A brush roller at the tail of our pool robot also passes drive from one track to the other. This piece joins each end of its tube to a bearing and a wheel. Worst torque is 3.5 N m, with one track blocked.

Datum is the tube's end, outward positive. The tube is 312 mm long, 44 mm outside and 40 mm inside, with two opposite keys 3 mm wide and 1.5 mm high along its bore. A soft sleeve 48 mm across covers it and must not creep off. The fixed bearing starts at 4.1 mm; its bore narrows from 24.2 mm there to 23.9 mm at 22 mm. It sits in a 30.2 mm hole of the tub's wall, whose inner face leans from 4.13 mm at the hole's foot to 3.85 mm at its top. The wheel has a hexagon socket, 19.5 mm across flats, narrowing to 19.2, from 22.3 to 36 mm, and then a web with a hole for a 4.2 mm thread-forming screw. The tube must fill with water and drain quickly. Pool water throughout; 40,000 a year.

Torque passes between the tube's keys and a hexagon, so nothing needs glue. The plug reaches 16 mm into the tube. Each key carries 3,500 / (2 × 19) = 92 N on about 17 mm², some 5 MPa, which ASA bears easily.

A 49 mm flange covers the end of the tube and holds the soft sleeve on. Next to it a raised ring, 0.3 mm from the bearing's end, takes side thrust. It is 29 mm across, so it enters the 30.2 mm hole of the tub's wall with 0.6 mm to spare all round and meets the bearing alone. A ring of 31 mm would overlap the hole's rim, only 0.05 mm off the wall at the top, and rub on the tub first. The journal narrows from 24 to 23.6 mm and follows the bearing's own taper, so play stays near 0.25 mm along its length. The hexagon is 19.1 mm across flats and ends at 36 mm, where the wheel's web seats.

The journal is hollow with 2.5 mm walls, which keeps the moulding even. Four slots through flange and plug, set between the keys, let the tube flood; otherwise its 390 cm³ of air would lift almost 4 N. Six small holes hollow the hexagon round the screw.

The model, in CadQuery:

```python
"""Rear adapter. Journal of the rear roller, with the hexagon for its wheel."""

import math
import cadquery as cq

DRAFT = 1.0
DEEP_DRAFT = 0.6
PLAY = 0.3  # between moulded faces that run or slide
PILOT = {2.9: 2.3, 3.5: 2.8, 4.2: 3.3}  # cored holes for thread-forming screws
SLEEVE_END = 176
REAR_JOURNAL = 24
REAR_HEX = 19
REAR_HEX_END = 192
TUBE_D, TUBE_WALL, TUBE_KEY = 44, 2, 3
TUBE_VENT, TUBE_VENTS = (15, 20.6, -3, 3, 0.8), 4
REAR_BRUSH_L = 312
TUB_X = 162.5


def slope(length, draft):
    return abs(length) * math.tan(math.radians(draft))


def post(d, start, end, draft=DRAFT):
    """A round pin, d across at start."""
    return cq.Workplane(
        obj=cq.Solid.makeCone(
            d / 2,
            d / 2 - slope(end - start, draft),
            abs(end - start),
            cq.Vector(0, 0, start),
            cq.Vector(0, 0, end - start),
        )
    )


def turned(profile):
    """A profile (radius, height) revolved about the z axis."""
    return cq.Workplane("XZ").polyline(profile).close().revolve(360, (0, 0, 0), (0, 1, 0))


def ring(inner, outer, start, end, draft=DRAFT):
    """A tube wall between two diameters, which thins from start to end."""
    lean = slope(end - start, draft)
    return turned([(inner / 2, start), (outer / 2, start), (outer / 2 - lean, end), (inner / 2 + lean, end)])


def pilot(screw, top, floor):
    r = PILOT[screw] / 2
    return turned([
        (0, top + 1),
        (r + 0.4, top + 1),
        (r + 0.4, top),
        (r, top - 0.6),
        (r - slope(floor - top, 0.55), floor),
        (0, floor),
    ])


def hexagon(flats, start, end, draft):
    """A hexagonal bar, flats across at start."""
    tip = flats - 2 * slope(end - start, draft)
    return (
        cq.Workplane("XY", origin=(0, 0, start))
        .polygon(6, 2 * flats / math.sqrt(3))
        .workplane(offset=end - start)
        .polygon(6, 2 * tip / math.sqrt(3))
        .loft(ruled=True)
    )


def tube_bore(h, grow=0):
    """The brush tube's bore, with its two keys."""
    r = TUBE_D / 2 - TUBE_WALL + grow
    half = TUBE_KEY / 2 - grow
    edge, tip = math.sqrt(r * r - half * half), r - 1.5
    return (
        cq.Workplane("XY", origin=(0, 0, h))
        .moveTo(edge, -half)
        .lineTo(tip, -half)
        .lineTo(tip, half)
        .lineTo(edge, half)
        .threePointArc((0, r), (-edge, half))
        .lineTo(-tip, half)
        .lineTo(-tip, -half)
        .lineTo(-edge, -half)
        .threePointArc((0, -r), (edge, -half))
        .close()
        .val()
    )


def tube_plug():
    """The keyed end of an adapter, which slips into a brush tube, and its flange on z = 0; the bearings keep it in."""
    plug = cq.Solid.makeLoft([tube_bore(0, -0.26), tube_bore(-16, -0.43)], True)
    return (
        cq.Workplane(obj=plug)
        .union(cq.Workplane("XY").circle((TUBE_D + 5) / 2).extrude(2.5))
        .cut(post(TUBE_D - 11.7, 0, -17, draft=-DRAFT))
    )


def tube_vents():
    """Slots through flange and plug, between the keys: a brush tube floods and drains through them.."""
    u0, u1, v0, v1, r = TUBE_VENT
    top, bottom = 2.5, -17
    grow = slope(bottom - top, DRAFT)
    upper = cq.Sketch().rect(u1 - u0, v1 - v0).vertices().fillet(r).reset()
    lower = cq.Sketch().rect(u1 - u0 + 2 * grow, v1 - v0 + 2 * grow).vertices().fillet(r + grow).reset()
    vent = (
        cq.Workplane("XY")
        .placeSketch(upper.moved(cq.Location((0, 0, top))), lower.moved(cq.Location((0, 0, bottom))))
        .loft(ruled=True)
        .val()
    )
    return (
        cq.Workplane("XY")
        .polarArray((u0 + u1) / 2, 180 / TUBE_VENTS, 360, TUBE_VENTS)
        .eachpoint(lambda loc: vent.moved(loc))
    )


at = lambda x: x - REAR_BRUSH_L / 2
thrust, shoulder, end = at(TUB_X - 2.4 - PLAY), at(SLEEVE_END + 2), at(REAR_HEX_END)

core = post(4, end + 1, shoulder - 4, draft=DEEP_DRAFT).val()
cores = cq.Workplane("XY").polarArray(6.4, 0, 360, 6).eachpoint(lambda loc: core.moved(loc))

adapter = (
    tube_plug()
    .union(post(REAR_JOURNAL, 2, shoulder, draft=0.55))
    .union(ring(REAR_JOURNAL + 3, REAR_JOURNAL + 5, 2, thrust))  # the ring enters the hole of the tub's wall, to meet the bearing alone
    .union(hexagon(REAR_HEX + 0.1, shoulder, end, draft=0.55))
    .cut(post(REAR_JOURNAL - 5, -0.1, shoulder - 3, draft=DEEP_DRAFT))
    .cut(cores)
    .cut(pilot(4.2, end, shoulder - 4))
    .cut(tube_vents())
)

result = adapter
```
